Side wall of a tracked robot's hull, identical left and right; four a year, dry indoor use. Datum midway between axles; x forward, y up, mm.
- Outline limits: x −290 to 305, y from −62. Tray at y 114 behind x 57; deck at 100 ahead.
- Front bearing housing (228.6, 0): spigot 48, four M5 on 60 circle, at 45°. Landing load 6.6 kN.
- Rear axle M12 (−228.6, 0) and track motor (−91.7, 0): slide 13 back, 4 forward.
- Flipper motor (113.9, 0): slides ±4; shaft 15.
- Motors: three M6 on 72 circle: above, below, opposite axle.
- Cross bars, M5: y −54.5 at x −282.5 and −240 to 225 by 93; (−282.5, 104), (−244, 108), (35, 108), (66, 94), (297.5, 94), (297.5, 45).
- Standoffs, M5: (±115, ±54).
- M4: (−277.6, ±8), (−268, 18.5), (−88, 18.5), (191, 94), (205, 94), (18, −10.5).
- M3: (185.6, ±14). Grommet 20: (−10, 64).
- Battery inside the wall: x −254.5 to −79.5, y 28.4 to 93.4; no window beside it.

Nearly everything on this wall is a hole in one plane, so it is a flat plate, laser cut from 3 mm 6061-T6. The hardest load is the front housing's 6.6 kN. On a 48 mm spigot it presses with 6,600 / (48 × 3) = 46 MPa, far below the alloy's yield.

One outline with all the holes serves both sides, so the two walls line up and only one drawing is kept. Some holes stay empty on one side.

The rear axle and both motors get slots, since they must slide to tension their chains. The top edge steps down at x = 57 from the tray's level to the deck's, and the lower front corner is cut at 45° so that the nose rides up on debris. Seven windows with 8 mm corners take out weight between the fixings. The edges are broken by hand after cutting.

The model, in CadQuery:

```python
"""Hull wall."""

import math
import cadquery as cq

CLEAR = {3: 3.4, 4: 4.5, 5: 5.5, 6: 6.6, 8: 9, 12: 12.5}
TRACK_CHAIN = (12.7, 7.77, 4.76, 1.1, 9.6, 3.6, 11.8)  # 415; the clip of its connecting link faces the middle of the track
DRIVE_CHAIN = (9.525, 6.35, 5.72, 1.3, 8.26, 3.28, 13.5)  # 06B-1; its clip takes 3.3 more, and faces away from the hull
TRACK_TEETH = 38
TRACK_LINKS = 110
MOTOR_TEETH, DRIVE_TEETH, SWING_TEETH, DRIVE_LINKS, SWING_LINKS = 15, 27, 45, 50, 56


def pitch_radius(teeth, chain):
    return chain[0] / 2 / math.sin(math.pi / teeth)


def centre_distance(teeth_1, teeth_2, links, chain):
    """The distance at which a loop of so many links lies taut."""
    distance = links * chain[0] / 3
    for _ in range(40):
        lean = math.asin((pitch_radius(teeth_1, chain) - pitch_radius(teeth_2, chain)) / distance)
        engaged = teeth_1 * (0.5 + lean / math.pi) + teeth_2 * (0.5 - lean / math.pi)
        distance += (links - engaged) * chain[0] / 2 - distance * math.cos(lean)
    return distance


def polar(radius, angle):
    return radius * math.cos(math.radians(angle)), radius * math.sin(math.radians(angle))


def ring_of(radius, count, start=0):
    return [polar(radius, start + 360 * k / count) for k in range(count)]


TRACK_LOOP = (TRACK_TEETH, TRACK_TEETH, TRACK_LINKS, TRACK_CHAIN)
DRIVE_LOOP = (DRIVE_TEETH, MOTOR_TEETH, DRIVE_LINKS, DRIVE_CHAIN)
SWING_LOOP = (SWING_TEETH, MOTOR_TEETH, SWING_LINKS, DRIVE_CHAIN)
FRONT_X = centre_distance(*TRACK_LOOP) / 2
REAR_X = -FRONT_X
TRACK_MOTOR_X = REAR_X + centre_distance(*DRIVE_LOOP)
SWING_MOTOR_X = FRONT_X - centre_distance(*SWING_LOOP)
WALL_T = 3
SKIN_T = 1.5
BAR = 12
HULL_BACK, HULL_NOSE, HULL_FLOOR, NOSE_SLOPE = -290, 305, -62, 55
TRAY_LEVEL, DECK_LEVEL, HULL_STEP = 114, 100, 57
BAR_INSET = SKIN_T + BAR / 2
FLOOR_BARS = [(x, HULL_FLOOR + BAR_INSET) for x in range(-240, 226, 93)]
NOSE_BAR = (HULL_NOSE - BAR_INSET, 45)
BACK_BARS = [(HULL_BACK + BAR_INSET, y) for y in (HULL_FLOOR + BAR_INSET, 104)]
TRAY_BARS = [(x, TRAY_LEVEL - BAR / 2) for x in (-244, 35)]
DECK_BARS = [(x, DECK_LEVEL - BAR / 2) for x in (66, HULL_NOSE - BAR_INSET)]
CROSS_BARS = [*FLOOR_BARS, NOSE_BAR, *BACK_BARS, *TRAY_BARS, *DECK_BARS]
WALL_WINDOWS = [(-167, -19, 78, 50), (-52, 74, 40, 44), (-13, -2, 38, 84), (46, 18, 32, 124), (88, 65, 28, 32), (166, -34, 44, 20), (200, 63, 130, 32)]  # middle and size; none beside the battery
WINDOW_R = 8
GROMMET_X = -10
WALL_GROMMET, WALL_GROMMET_D = (GROMMET_X, 64), 20
WALL_CLIP_X = 18  # holds a track motor's leads level with the axles, far under the chain
RAIL_X = -178
RAIL_LEVEL = 14
RAIL_SCREWS = 180
RAIL_SCREW_Y = 4.5
STANDOFF_X, STANDOFF_Y = 115, 54
STANDOFFS = [(x, y) for x in (-STANDOFF_X, STANDOFF_X) for y in (-STANDOFF_Y, STANDOFF_Y)]
TAKE_UP, TRACK_TAKE_UP = 4, 13  # slots each way; backward, a track's allow for a whole cleat's pitch
LUG_X = REAR_X - 49
LUG_SCREWS = 16
AXLE_THREAD = 12
SPIGOT_D = 48
HUB_BOLTS = ring_of(30, 4, 45)
ENCODER_SCREWS = [(FRONT_X - 43, y) for y in (-14, 14)]
BIG_BOLTS = [polar(36, a) for a in (-90, 0, 90)]
BIG_SHAFT = 15
DECK_BLOCK_X = 198
DECK_BLOCK_SIDE = (-7, 7)
LEAD_CLIP = 10
CLIP_FOOT = 5.5


def holes(points, diameter):
    """Cutters for round holes through the wall."""
    return cq.Workplane("XY").pushPoints(points).circle(diameter / 2).extrude(WALL_T)


def slots(points, diameter, back=TAKE_UP):
    """Cutters for slots along x for tensioning."""
    middles = [(x + (TAKE_UP - back) / 2, y) for x, y in points]
    return cq.Workplane("XY").pushPoints(middles).slot2D(TAKE_UP + back + diameter, diameter).extrude(WALL_T)


def window(middle, size):
    """A cutter for a lightening window."""
    return (
        cq.Workplane("XY")
        .box(*size, WALL_T, centered=(True, True, False))
        .edges("|Z").fillet(WINDOW_R)
        .translate((*middle, 0))
    )


RAIL_HOLES = [(x, RAIL_SCREW_Y) for x in (-RAIL_SCREWS / 2, RAIL_SCREWS / 2)]
WALL_CLIP = (WALL_CLIP_X, -LEAD_CLIP / 2 - CLIP_FOOT)

wall = (
    cq.Workplane("XY")
    .polyline([(HULL_BACK, HULL_FLOOR), (HULL_NOSE - NOSE_SLOPE, HULL_FLOOR), (HULL_NOSE, HULL_FLOOR + NOSE_SLOPE), (HULL_NOSE, DECK_LEVEL),
               (HULL_STEP, DECK_LEVEL), (HULL_STEP, TRAY_LEVEL), (HULL_BACK, TRAY_LEVEL)])
    .close()
    .extrude(WALL_T)
    .edges("|Z").fillet(1)
    .cut(holes(CROSS_BARS + STANDOFFS + [(FRONT_X + x, y) for x, y in HUB_BOLTS], CLEAR[5]))
    .cut(holes([(LUG_X, y) for y in (-LUG_SCREWS / 2, LUG_SCREWS / 2)], CLEAR[4]))
    .cut(holes([WALL_CLIP, *((RAIL_X + x, RAIL_LEVEL + y) for x, y in RAIL_HOLES)], CLEAR[4]))
    .cut(holes([(DECK_BLOCK_X + x, DECK_LEVEL - BAR / 2) for x in DECK_BLOCK_SIDE], CLEAR[4]))
    .cut(holes(ENCODER_SCREWS, CLEAR[3]))
    .cut(holes([(FRONT_X, 0)], SPIGOT_D + 0.2))
    .cut(holes([WALL_GROMMET], WALL_GROMMET_D))
    .cut(slots([(SWING_MOTOR_X - x, y) for x, y in BIG_BOLTS], CLEAR[6]))  # the motors slide to tension their chains
    .cut(slots([(SWING_MOTOR_X, 0)], BIG_SHAFT + 3))
    .cut(slots([(TRACK_MOTOR_X + x, y) for x, y in BIG_BOLTS], CLEAR[6], TRACK_TAKE_UP))
    .cut(slots([(REAR_X, 0)], CLEAR[AXLE_THREAD], TRACK_TAKE_UP))
)
for x, y, *size in WALL_WINDOWS:
    wall = wall.cut(window((x, y), size))

result = wall
```
